- A ring that locks the front bearing's inner ring on a motor shaft and gives the coupling a shoulder.
- All positions in mm from the motor's flange face, into the motor.
- Shaft: 19 mm up to 0, widening to a ground 20.006 seat from 1 onwards.
- Bearing: face at 8. Its inner ring is 28.6 across; the seal beyond must not be touched.
- Coupling: may butt at 0.
- A fixed ring with a 30.5 bore surrounds the part from 4 to 6.75. The gap between them keeps out dust and splashes, so it should be narrow.
- Pushing on the shaft loads the part with 100 N along the axis. It must not creep at 6,000 rpm.
- Never removed in normal service; 1,500 a year.

There is only 8 mm of length, and a nut would need a thread in the bearing's seat. A press fit needs neither thread nor lock. The bore is 19.966 mm, so it grips by 0.04 mm.

In C45 that gives a pressure of 206,000 × 0.04 / 40 × (1 − 20²/30²) = 114 MPa. Over 6.5 mm of contact, with a friction of 0.12, the collar holds about 5.6 kN against the 100 N it needs. The large reserve also covers a loose pair within the tolerances.

The outside is 30 mm, which leaves a gap of 0.25 mm to the fixed ring. For the last millimetre before the bearing it steps down to 27 mm, so it presses on the inner ring and clears the seal. It is turned and bored from bar, with chamfers at both ends of the bore.

CAD program (OpenSCAD, mm):

```openscad
// Shaft collar. The coupling's shoulder, which also locks the front bearing's inner ring.

$fn = 96;

EDGE = 0.5; // broken edges and lead-ins
LEAD_IN = 1; // the bore's chamfer at the coupling's end, where the shaft still widens
BEARING_GRIP = 0.006; // k5 in a bearing's inner ring
FRONT_BEARING = [20, 47, 14];
FRONT_BEARING_Y = 8;
COLLAR_D = 30;
COLLAR_GRIP = 0.04;
COLLAR_STEP = 1;
BODY_D = 27;

FRONT_FIT = FRONT_BEARING[0] + BEARING_GRIP;
COLLAR_BORE = FRONT_FIT - COLLAR_GRIP;

module half_section() {
    polygon([
        [COLLAR_BORE / 2, LEAD_IN],
        [COLLAR_BORE / 2 + LEAD_IN, 0],
        [COLLAR_D / 2 - EDGE, 0],
        [COLLAR_D / 2, EDGE],
        [COLLAR_D / 2, FRONT_BEARING_Y - COLLAR_STEP],
        [BODY_D / 2, FRONT_BEARING_Y - COLLAR_STEP],
        [BODY_D / 2, FRONT_BEARING_Y],
        [COLLAR_BORE / 2 + EDGE, FRONT_BEARING_Y],
        [COLLAR_BORE / 2, FRONT_BEARING_Y - EDGE],
    ]);
}

module collar() {
    rotate_extrude() half_section();
}

collar();
```
